- Lower side of a toy dog's mouth, seen from the front. Flat blades, 11 mm wide and 1.6 mm thick, slide in over it: treats and a charging plug.
- Datum: head frame, y back, z up, x = 0 in the middle.
- Blades run with their underside at z = 34.6.
- Four spring contacts press them down with 1 N each, at about y = -63.
- The mouth's lower edge is an arc through (±15.3, 35.3) and (0, 31.5) in x and z. Two fangs hang at x = ±11, down to z = 34.9.
- A mouth guide, a plate from y = -47.6 to -46, carries this part. A circuit board lies right behind it.
- 100,000 a year, cleaned with a damp cloth.

The blades need a flat floor and the face needs a tongue, so one piece serves as both. It is ABS, parted at its flat top, so the sliding face has no parting line across it.

- **Top:** flat at z = 34.6 and 20 mm wide, so an 11 mm blade is carried right across. It passes 0.3 mm below the fangs.
- **Underside:** follows the mouth's lower arc with a 0.3 mm gap. That makes it 2.8 mm thick in the middle and about 1.2 mm at the edges.
- **Length:** from the board at y = -46 forward to y = -66.5, which is past the contacts. The tip is rounded to an 18 mm radius, for the look of a tongue.

It stands out from the guide like a shelf. The contacts bend it with 4 N × 15.7 mm = 63 N mm, or about 4 MPa. Its rear end goes through the guide's plate with a 0.04 mm gap and is glued there.

The model, in FreeCAD:

```python
"""Tongue. The floor of the treats' slot."""

import math

import FreeCAD as App
import Part
from FreeCAD import Vector

MOUTH_Z, MOUTH_HALF, MOUTH_DOWN, FANG = 35.3, 15.3, 3.8, (11, 2.4, 2)
KEY_Z = 34.6
TONGUE_Y, TONGUE_R = -66.5, 18
MUZZLE_BOARD_AT = (-46, 43.5)


def tongue_outline(y, play=0.0):
    half = FANG[0] - 1 + play
    gap = 0.3 - play
    # The mouth's lower lip, moved inward by the gap
    lip_r = (MOUTH_HALF**2 + MOUTH_DOWN**2) / (2 * MOUTH_DOWN) - gap
    lip_z = MOUTH_Z - MOUTH_DOWN + gap
    side_z = lip_z + lip_r - math.sqrt(lip_r**2 - half**2)

    left, right = Vector(-half, y, side_z), Vector(half, y, side_z)
    top_left, top_right = Vector(-half, y, KEY_Z), Vector(half, y, KEY_Z)
    edges = [
        Part.Arc(left, Vector(0, y, lip_z), right).toShape(),
        Part.LineSegment(right, top_right).toShape(),
        Part.LineSegment(top_right, top_left).toShape(),
        Part.LineSegment(top_left, left).toShape(),
    ]
    return Part.Face(Part.Wire(edges))


tongue = tongue_outline(MUZZLE_BOARD_AT[0]).extrude(
    Vector(0, -(MUZZLE_BOARD_AT[0] - TONGUE_Y + 1), 0)
)
tongue = tongue.common(
    Part.makeCylinder(TONGUE_R, 20, Vector(0, TONGUE_Y + TONGUE_R, KEY_Z - 10))
)

result = tongue.removeSplitter()
Part.show(result)
```
